- Rubber treads ride on a roller chain round a sprocket. This part turns with the sprocket and stops a tread from tipping when only its end is loaded.
- Datum: the chain's middle plane and the sprocket's axis.
- Sprocket: aluminium, with a seat of 15.96 mm diameter from 6.3 to 13 mm, behind a 17 mm shoulder. Under the seat's outer end lies a ball bearing of 13 mm outside diameter, which must keep its running clearance.
- Chain tabs reach out to 10.7 mm. The treads' flat backs pass 16.6 mm from the axis and reach out to 23 mm.
- A fixed plate stands at 22 mm.
- Load: 71 N on a tread's end.
- Grit, no upkeep. Twenty a year.

To catch a tipping tread, the rim must stand outside the tabs and just under the tread's back. I put it from 13.5 to 15.5 mm, with a diameter of 31 mm. That leaves 1.1 mm to the back, so the rim touches only when a tread tips. Its reaction is then about 71 × 23 / 14.5 = 113 N, which 2 mm of aluminium carries easily in its own plane.

The wall between seat and bearing is only 1.5 mm thick, and a press fit would squeeze the bearing. So the bore is 16 mm, a slip fit, and the disc is bonded on. A hub 20 mm across runs back to the sprocket's shoulder, which sets the disc's place and gives 6.7 mm of bonded length.

It is a plain round piece of 6061: turned and bored from bar, with no other features.

The model, in build123d:

```python
"""Guide disc."""

from collections import namedtuple
from functools import cache
from build123d import *

EDGE = 0.3  # lead-in on turned edges
DISC_D, DISC_T, DISC_Z, DISC_HUB_L = 31, 2, 13.5, 7.2  # guide discs, from the chain's middle
SPROCKET_SEAT_D = 16
Turned = namedtuple("Turned", "start outside inside", defaults=[()])


def turned_outline(turned):
    """Corners (radius, z) of a round piece's half section. Steps are (diameter, end) or (diameter, end, chamfer); grooves stay sharp."""
    def run(steps, sign):
        starts = [turned.start, *(s[1] for s in steps)]
        radii = [s[0] / 2 for s in steps]
        groove = [0 < k < len(steps) - 1 and sign > 0 and radii[k - 1] > radii[k] < radii[k + 1] for k in range(len(steps))]
        points = []
        for k, step in enumerate(steps):
            for z, other, way in ((starts[k], k - 1, 1), (step[1], k + 1, -1)):
                proud = not 0 <= other < len(steps) or sign * (radii[k] - radii[other]) > 2 * EDGE and not groove[other]
                edge = step[2] if way < 0 and len(step) > 2 else min(EDGE, (step[1] - starts[k]) / 4)
                points += [(radii[k] - sign * edge, z), (radii[k], z + way * edge)][::way] if proud and radii[k] else [(radii[k], z)]
        return points

    return run(turned.outside, 1), run(turned.inside or [(0, turned.outside[-1][1])], -1)


def turned_section(turned):
    outside, inside = turned_outline(turned)
    with BuildSketch(Plane.XZ) as section:
        with BuildLine():
            Polyline(*outside, *inside[::-1], close=True)
        make_face()
    return section.sketch


GUIDE_DISC = Turned(DISC_Z - DISC_HUB_L, [(SPROCKET_SEAT_D + 4, DISC_Z), (DISC_D, DISC_Z + DISC_T)], [(SPROCKET_SEAT_D, DISC_Z + DISC_T)])


@cache
def make_guide_disc():
    with BuildPart() as part:
        revolve(turned_section(GUIDE_DISC))
    return part.part


result = make_guide_disc()
```
